This part closes the right end of an autosampler's sheet housing and carries one end of its long axis. 500 a year, in acid fumes.

Datum: the lead screw's axis on the plate's inner face; x forward, y outward, z up.

- Sheet faces to hold square: rear wall x = -89.5, floor z = -36.5. Cover faces: front x = 19.5, top z = 145.5. Room outward to y = 19.
- M4 screws enter from the rear at z = -23, 75 and 130, from the front at z = -27, and from the top at x = -82, all at y = 5; from below at x = 2, y = 11.
- Screw bearing 19 x 6, free to move 1.5 axially; 85 N sideways plus belt pull.
- Guide shaft, 16 across, at x = -3, z = 127, ending at y = 14, tapped M5; about 100 N radial.
- The carriage reaches y = 10 within x = -45 to 14, z = 37 to 144, and stops there against this part with 60 N.

Bearing, shaft and two sheet faces must agree with each other, so one milled block carries them all. It is 6061 plate, 109 x 182 x 18 mm, anodised against the fumes. Its machined edges pull the folded rear wall and floor square.

The carriage needs 10 mm of the thickness, so a recess of that depth opens to the top and front. Its floor is the end stop. The recess also runs down behind the bearing to z = -25. Nothing enters that lower part here: both end plates are cut to one outline, and only the left one meets the bend of the cable chain. Full thickness remains round the bearing and along the rear edge, where the three rear screws thread in 10 mm deep.

The bearing bore is 7.5 mm deep for a 6 mm bearing, which gives the 1.5 mm of float. The shaft sits 4 mm deep in the recess floor. That leaves 4 mm of metal, countersunk from outside for the M5 screw that draws the shaft home.

CAD program (FreeCAD, mm):

```python
"""Right end plate."""

import FreeCAD as App
import Part
from FreeCAD import Vector

X, Y, Z = Vector(1, 0, 0), Vector(0, 1, 0), Vector(0, 0, 1)
PITCH = {2.5: 0.45, 3: 0.5, 4: 0.7, 5: 0.8, 6: 1}
CLEAR = {2.5: 2.9, 3: 3.4, 4: 4.5, 5: 5.5}
THREAD_DEEP = {2.5: 6, 3: 8, 4: 10, 5: 10}
LEAD_IN = 0.5
DEPTH = 114
HEIGHT = 187
FLOOR = 56
COVER_T, CHASSIS_T = 2.5, 2.5  # sheet thicknesses
WALL = -DEPTH + CHASSIS_T
DECK = FLOOR + CHASSIS_T
CEILING = FLOOR + HEIGHT - COVER_T
PLATE_Y, PLATE_T = 238, 18  # end plates' inner face and thickness
RECESS_DEEP, RECESS_X, RECESS_Z, RECESS_R = 10, (-78, -39), (70, 120), 8.5  # the carriage runs in above 120; only the left plate's cable chain needs the part below
PLATE_SCREW_Z, FLOOR_SCREW = (72, 170, 225), (-20, 249)  # their milled edges pull rear wall and floor square
EDGE_SCREW_Y, COVER_SCREW_Z, COVER_SCREW_X = 243, 68, -104
DRIVE_X, SCREW_Z, SHAFT_X, SHAFT_Z = -22, 95, -25, 222
SHAFT_D, SHAFT_SEAT, SHAFT_SINK = 16, 4, 11.2  # the shaft is h6, its seat H7; the countersink takes ISO 10642 M5
BEARING, BEARING_RELIEF = (6, 19, 6), 15  # 626
BEARING_FLOAT = 1.5  # the left outer ring is clamped; the right one floats


def slab(x, y, z):
    """A box between three pairs of coordinates."""
    return Part.makeBox(x[1] - x[0], y[1] - y[0], z[1] - z[0], Vector(x[0], y[0], z[0]))


def round_corners(box, radius):
    """The box with its edges along Y rounded."""
    return box.makeFillet(radius, [e for e in box.Edges if e.BoundBox.YLength > 1])


def drill(part, points, direction, d, depth, lead_in=0):
    """The part with holes from each point in the direction."""
    for point in points:
        part = part.cut(Part.makeCylinder(d / 2, depth, point, direction))
        if lead_in:
            part = part.cut(Part.makeCone(d / 2 + lead_in, d / 2, lead_in, point, direction))
    return part


def tap(part, points, direction, m):
    """Blind threads; the core hole goes three pitches further."""
    depth = THREAD_DEEP[m]
    part = drill(part, points, direction, m, depth)
    return drill(part, points, direction, m - PITCH[m], depth + 3 * PITCH[m])


bearing_seat = BEARING[2] + BEARING_FLOAT  # its depth: the left bearing is the fixed one

back, front, bottom, top = WALL - DRIVE_X, -COVER_T - DRIVE_X, DECK - SCREW_Z, CEILING - SCREW_Z
row = EDGE_SCREW_Y - PLATE_Y
shaft = Vector(SHAFT_X - DRIVE_X, 0, SHAFT_Z - SCREW_Z)

plate = round_corners(slab((back, front), (0, PLATE_T), (bottom, top)), 3)

left, right = RECESS_X[0] - DRIVE_X, RECESS_X[1] - DRIVE_X
above = 2 * CEILING - SCREW_Z
lower = slab((left, right), (0, RECESS_DEEP), (RECESS_Z[0] - SCREW_Z, above))
upper = slab((left, DEPTH - DRIVE_X), (0, RECESS_DEEP), (RECESS_Z[1] - SCREW_Z, above))
plate = plate.cut(round_corners(lower, RECESS_R)).cut(upper).removeSplitter()

plate = drill(plate, [Vector(0, 0, 0)], Y, BEARING[1], bearing_seat, LEAD_IN)  # H7 for bearing 626
plate = drill(plate, [Vector(0, 0, 0)], Y, BEARING_RELIEF, PLATE_T)
plate = drill(plate, [shaft + Y * RECESS_DEEP], Y, SHAFT_D, SHAFT_SEAT, LEAD_IN)
plate = drill(plate, [shaft + Y * PLATE_T], -Y, CLEAR[5], PLATE_T, (SHAFT_SINK - CLEAR[5]) / 2)
plate = tap(plate, [Vector(back, row, z - SCREW_Z) for z in PLATE_SCREW_Z], X, 4)
plate = tap(plate, [Vector(front, row, COVER_SCREW_Z - SCREW_Z)], -X, 4)
plate = tap(plate, [Vector(COVER_SCREW_X - DRIVE_X, row, top)], -Z, 4)
plate = tap(plate, [Vector(FLOOR_SCREW[0] - DRIVE_X, FLOOR_SCREW[1] - PLATE_Y, bottom)], Z, 4)

result = plate.removeSplitter()
Part.show(result)
```
